Four folding flaps make the hopper of a tennis ball launcher. This one serves at the front and the rear. Heights are measured from its hinge axis.
- Hinge: two rubber sleeves, 7 mm bore, 10 outside and 7 long, centred in 8 mm wide eyes of 9.8 mm bore whose inner faces are 183 mm apart. Their friction must hold the flap where it is left.
- Open, it leans 17° outward against a fixed stop 30 mm up.
- Folded, it lies in a space 247 mm wide. Between 23 and 31 mm from the hinge axis the side flaps' eyes leave only 214 mm. A wall stands 5.6 mm behind the axis.
- With its neighbours it should raise the hopper's rim by at least 170 mm.
- On each side edge a snap hook grips a bar 11 mm wide and 4 thick, 163 mm up.
- Players should see the fill level through a flying-ball emblem that no 65 mm ball can pass.
- Someone may push its top edge with 50 N.
- Full sun; 3,000 a year.

The emblem, hinge pins and strap slots all come out of one mould, and ASA stands the sun. The plate is 4 mm thick, as the hooks need, and alike on both faces, so one tool serves front and rear.

It is 191 mm high, which gives 183 mm at the 17 degree lean, and 246 wide, just inside the folded space. At the hinge it narrows to 182 mm to stand between the eyes. Its shoulders start 35 mm up, 4 mm past the side flaps' eyes.

The pins are part of the flap, 7.2 mm across, so they grip the 7 mm sleeves, whose 1.5 mm wall is squeezed into 1.3 mm. A push of 50 N at the top presses the stop with about 300 N, and each pin then takes 127 N. At 4.5 mm from the neck that is 16 MPa in the hollow pin, before any notch effect. I therefore round each pin into a 9.2 mm knuckle, and core it to keep the wall even.

The emblem is an 87 mm disc split by an 11 mm seam, so no opening is wider than about 38 mm, with four 13 mm streaks beside it.

The model, in build123d:

```python
"""End flap, lying flat: its hinge axis is the x axis, and its height runs along y."""

from math import asin, atan2, cos, degrees, hypot, radians, sin, tan
from build123d import *

DRAFT = 0.5
FLAP_T, FLAP_CORNER_R, FLAP_SHOULDER_R, FLAP_NECK_R = 4, 20, 18, 12
FLAP_PIN_D = 7.2
FLAP_PIN_L = 8.5
FLAP_PIN_CORE = 3
FLAP_KNUCKLE_L = 14
FLAP_KNUCKLE_D = 9.2
FLAP_HEEL = 4.7
END_FLAP = dict(half=123, neck=91, height=191, shoulder=35, offset=158.5, z=388, lean=17, stop=30, strap=163,
                ball=(-57, 121), streak_top=149, streaks=[(-11, 70), (-3, 80), (-3, 100), (-11, 70)])
WINDOW_D, SEAM_W, STREAK_W, STREAK_PITCH = 87, 11, 13, 18.5
STRAP_BAR = 11
STRAP_SLOT_W = 5
STRAP_SLOT_L = 28


def polar(r, angle, centre=(0, 0)):
    return centre[0] + r * cos(radians(angle)), centre[1] + r * sin(radians(angle))


def facing(point, z_dir, x_dir=None):
    return Plane(origin=point, x_dir=x_dir, z_dir=z_dir).location


def outline(*corners):
    """The face inside a band laid anticlockwise round circles (x, y, r); r = 0 is a sharp corner, r < 0 a hollow one."""
    runs = []
    for (x0, y0, r0), (x1, y1, r1) in zip(corners, corners[1:] + corners[:1]):
        way = degrees(atan2(y1 - y0, x1 - x0) + asin((r0 - r1) / hypot(x1 - x0, y1 - y0)))
        runs.append((polar(r0, way - 90, (x0, y0)), polar(r1, way - 90, (x1, y1)), polar(1, way)))
    with BuildSketch() as sketch:
        with BuildLine():
            for (start, end, way), (following, _, _) in zip(runs, runs[1:] + runs[:1]):
                Line(start, end)
                if hypot(end[0] - following[0], end[1] - following[1]) > 1e-6:
                    TangentArc(end, following, tangent=way)
        make_face()
    return sketch.sketch


def turned(*profile):
    """A solid of revolution about z from its (r, z) profile."""
    with BuildPart() as part:
        with BuildSketch(Plane.XZ):
            Polygon(*profile, align=None)
        revolve(axis=Axis.Z)
    return part.part


def boss(d, z_root, z_tip):
    """A drafted pillar, d across at its tip."""
    return turned((0, z_root), (d / 2 + abs(z_tip - z_root) * tan(radians(DRAFT)), z_root), (d / 2, z_tip), (0, z_tip))


def ball_window():
    """A disc split by an S-shaped seam."""
    r, bend_r, slant, straight = WINDOW_D / 2, 26, 76, 19
    with BuildSketch() as sketch:
        Circle(r)
        with BuildLine():
            middle = Line(polar(-straight, slant), polar(straight, slant))
            JernArc(middle @ 1, middle % 1, bend_r, -80)
            JernArc(middle @ 0, -(middle % 0), bend_r, -80)
        trace(line_width=SEAM_W, mode=Mode.SUBTRACT)
        fillet([v for v in sketch.vertices() if hypot(v.X, v.Y) > r - 0.01 and abs(v.Y) > 1], 1.5)
    return sketch.sketch


def pin_roots(sizes):
    """Where a flap's hinge pins leave its neck, z pointing out."""
    return [facing((side * sizes["neck"], 0, 0), (side, 0, 0)) for side in (-1, 1)]


def flap_pin():
    r, knuckle = FLAP_PIN_D / 2, FLAP_KNUCKLE_D / 2
    root = knuckle - r - 0.2
    with BuildPart() as part:
        with BuildSketch(Plane.XZ):
            add(outline((0, -FLAP_KNUCKLE_L, 0), (FLAP_T / 2 - 0.5, -FLAP_KNUCKLE_L, 0), (knuckle, -FLAP_KNUCKLE_L / 3, 0), (knuckle, 0, 0), (r + root, root, -root),
                        (r, FLAP_PIN_L - 1, 0), (r - 0.6, FLAP_PIN_L, 0), (0, FLAP_PIN_L, 0)))
        revolve(axis=Axis.Z)
    return part.part


def pin_core():
    return boss(FLAP_PIN_CORE, FLAP_PIN_L, -FLAP_KNUCKLE_L / 2)


sizes = END_FLAP

half, neck, shoulder = sizes["half"], sizes["neck"], sizes["shoulder"]
right = [(neck, -FLAP_HEEL, 0), (neck + FLAP_NECK_R, shoulder - FLAP_NECK_R - 1, -FLAP_NECK_R), (half - FLAP_SHOULDER_R, shoulder + FLAP_SHOULDER_R, FLAP_SHOULDER_R),
         (half - FLAP_CORNER_R, sizes["height"] - FLAP_CORNER_R, FLAP_CORNER_R)]
with BuildPart() as part:
    with BuildSketch():
        add(outline(*right, *[(-x, y, r) for x, y, r in reversed(right)]))
    extrude(amount=FLAP_T / 2, both=True)
    with BuildSketch():
        with Locations(sizes["ball"]):
            add(ball_window())
        for k, (start, end) in enumerate(sizes["streaks"]):
            with Locations(((start + end) / 2, sizes["streak_top"] - k * STREAK_PITCH)):
                SlotOverall(end - start, STREAK_W)
        with Locations(*[(side * (half - STRAP_BAR - STRAP_SLOT_W / 2), sizes["strap"]) for side in (-1, 1)]):
            SlotOverall(STRAP_SLOT_L, STRAP_SLOT_W, rotation=90)
    extrude(amount=FLAP_T, both=True, mode=Mode.SUBTRACT)
    with Locations(*pin_roots(sizes)):  # hollow hinge pins
        add(flap_pin())
        add(pin_core(), mode=Mode.SUBTRACT)

result = part.part
```
